A drone's camera unit, which also carries the landing legs, hangs from the airframe through this part and six rubber isolators. Measured from the vertical pan axis, the isolators are 15 mm across with M4 threads, at radius 61 mm at 30° and every 60° on; the camera unit's spindle has a 14.96 mm seat between 30 mm flanges, with three M3 screws at radius 11 mm from 30°; and three 6 mm posts at radius 35 mm, at 0°, 120° and 240°, come down from the airframe and end in 12 mm washers, which must catch the unit if the rubber tears yet leave it free to move 1 mm sideways. In a landing on one foot a single isolator can push or pull with 130 N. Yearly need: 100, for outdoor use.

One isolator at 130 N decides the thickness. Its arm is 15.4 mm wide where it leaves the hub at radius 20 mm, and the load acts 41 mm further out. In 3 mm plate the stress is 130 × 41 / 23.1 = 231 MPa at most. In 2 mm it would be about 520 MPa, above the roughly 500 MPa at which 7075-T6 yields. So I take 3 mm 7075, routed and anodised.

The bending falls off toward the isolators, so the six arms taper and end in 15 mm discs that match the rubber. The rest of the disc is left out to save mass.

Three short arms carry the catches. Their 9 mm holes leave 1.5 mm all round the posts, so the rubber can work, but the 12 mm washers can't pass. A 15 mm bore centres the plate on the spindle.

The model, in build123d:

```python
"""Isolator plate."""

import math
from build123d import *

THICK_PLATE = 3
M3_HOLE, M4_HOLE = 3.2, 4.3
CORNER = 3  # round_corners' default; this plate's corners take 1.5
ARMS = (30, 90, 150, 210, 270, 330)
PULLEY_BORE = 15
PULLEY_BOLT_R = 11
ISOLATOR_D = 15
ISOLATOR_R = 61
STAR_HUB, STAR_ARM = 20, (19, 8)  # the isolator plate's middle, and its arms' width at the axis and at the isolator
CATCH_R = 35
CATCH_HOLE = 9
SPINDLE_TURN = 30  # angle of the first of the spindle's three screws


def polar(angle, r, across=0):
    a = math.radians(angle)
    return r * math.cos(a) - across * math.sin(a), r * math.sin(a) + across * math.cos(a)


def circle_of(r, count, start=0):
    return [polar(start + 360 * k / count, r) for k in range(count)]


ISOLATORS, CATCHES = [polar(a, ISOLATOR_R) for a in ARMS], circle_of(CATCH_R, 3)


def holes(points, d=M3_HOLE):
    with Locations(*points):
        Circle(d / 2, mode=Mode.SUBTRACT)


def round_corners(sketch, radius=CORNER):
    """Rounds every corner at which the outline breaks."""
    def breaks(vertex):
        ways = [e.tangent_at(t) for e in sketch.edges() for t in (0, 1) if (e.position_at(t) - Vector(vertex)).length < 1e-4]
        return abs(ways[0].dot(ways[1])) < 0.999
    fillet([v for v in sketch.vertices() if breaks(v)], radius)


root, tip = (w / 2 for w in STAR_ARM)
with BuildPart() as plate:
    with BuildSketch() as outline:
        Circle(STAR_HUB)
        with PolarLocations(0, len(ARMS), ARMS[0]):
            Polygon((0, -root), (ISOLATOR_R, -tip), (ISOLATOR_R, tip), (0, root), align=None)
        with Locations(*ISOLATORS):
            Circle(ISOLATOR_D / 2)
        with PolarLocations(CATCH_R / 2, len(CATCHES)):
            SlotCenterToCenter(CATCH_R, CATCH_HOLE + 5)
        round_corners(outline, 1.5)
        Circle(PULLEY_BORE / 2, mode=Mode.SUBTRACT)
        holes(circle_of(PULLEY_BOLT_R, 3, SPINDLE_TURN))
        holes(ISOLATORS, M4_HOLE)
        holes(CATCHES, CATCH_HOLE)
    extrude(amount=THICK_PLATE)

result = plate.part
```
